In a robot's turning base, a loose bundle of cables about 40 mm thick rises along the upright axis and then arches over to one side. This part keeps the bundle on the axis above the deck while it twists.

- It continues a plastic tube that turns with the deck: bore 74 mm, outside 83.7, mouth flared to 80. Datum: that tube's top.
- The bundle twists by 180 degrees each way, millions of times, and must not chafe on any edge.
- It needs guiding to at least 170 mm above the datum.
- A motor and its seat stand close by: stay within 90 mm across.
- The only load is the sideways push of the arching cables.
- It is fitted from above before the cables are laid, with no access from below.
- 300 a year, in dusty air.

Cable jackets rub here for the robot's whole life, so the surface matters more than strength. Acetal is smooth, needs no grease and takes a clean finish on the lathe. I turn the tube from hollow bar, which leaves little to bore out.

The bore is 65 mm. A 40 mm bundle lies loose in it and can shift as it winds up, yet stays near the axis. Both ends of the bore open out: over 10 mm to 76 at the top, where the cables lean over the rim, and over 6 mm to 70 at the bottom, so the cables meet a slope and only a 2 mm step is left in the lower tube's bore. Left sharp, the four edges of these two slopes would chafe the cables. So the edge at each end, at 76 and at 70, is rounded to a 2 mm radius, which leaves only 0.2 mm of that step square, beside the 0.5 mm chamfer on the spigot's outer edge, and each slope runs into the 65 bore over a 10 mm radius.

A spigot 30 long and 74.1 across presses into the lower tube's 74 bore. That 0.1 mm of grip carries the light sideways load and needs no screws, whose heads could catch a cable. A shoulder sets the depth.

Above it the tube is 82 across, with an 8.5 mm wall, and stands 190 high.

The model, in CadQuery:

```python
"""Guide tube."""

import cadquery as cq

LEAD_IN = 0.5
TUBE_BORE, GUIDE_BORE = 74, 65
GUIDE_SPIGOT, GUIDE_LONG = 30, 190

spigot_r, outer_r = (TUBE_BORE + 0.1) / 2, 82 / 2
inside = [
    (35, -GUIDE_SPIGOT),
    (GUIDE_BORE / 2, 6 - GUIDE_SPIGOT),
    (GUIDE_BORE / 2, GUIDE_LONG - 10),
    (38, GUIDE_LONG),
]

# The outline of a turned piece, anticlockwise, with a chamfer on each square outer corner.
outside = [
    (spigot_r - LEAD_IN, -GUIDE_SPIGOT),
    (spigot_r, -GUIDE_SPIGOT + LEAD_IN),
    (spigot_r, 0),
    (outer_r - LEAD_IN, 0),
    (outer_r, LEAD_IN),
    (outer_r, GUIDE_LONG - LEAD_IN),
    (outer_r - LEAD_IN, GUIDE_LONG),
]


def corner(point):
    return cq.selectors.NearestToPointSelector((*point, 0))


# The cables rub on the bore's two rims, and where each slope runs into it.
half_section = (
    cq.Sketch()
    .polygon([*outside, *inside[::-1], outside[0]])
    .vertices(corner(inside[0]) + corner(inside[3]))
    .fillet(2)
    .reset()
    .vertices(corner(inside[1]) + corner(inside[2]))
    .fillet(10)
    .reset()
)

result = cq.Workplane("XZ").placeSketch(half_section).revolve(360, (0, 0, 0), (0, 1, 0))
```
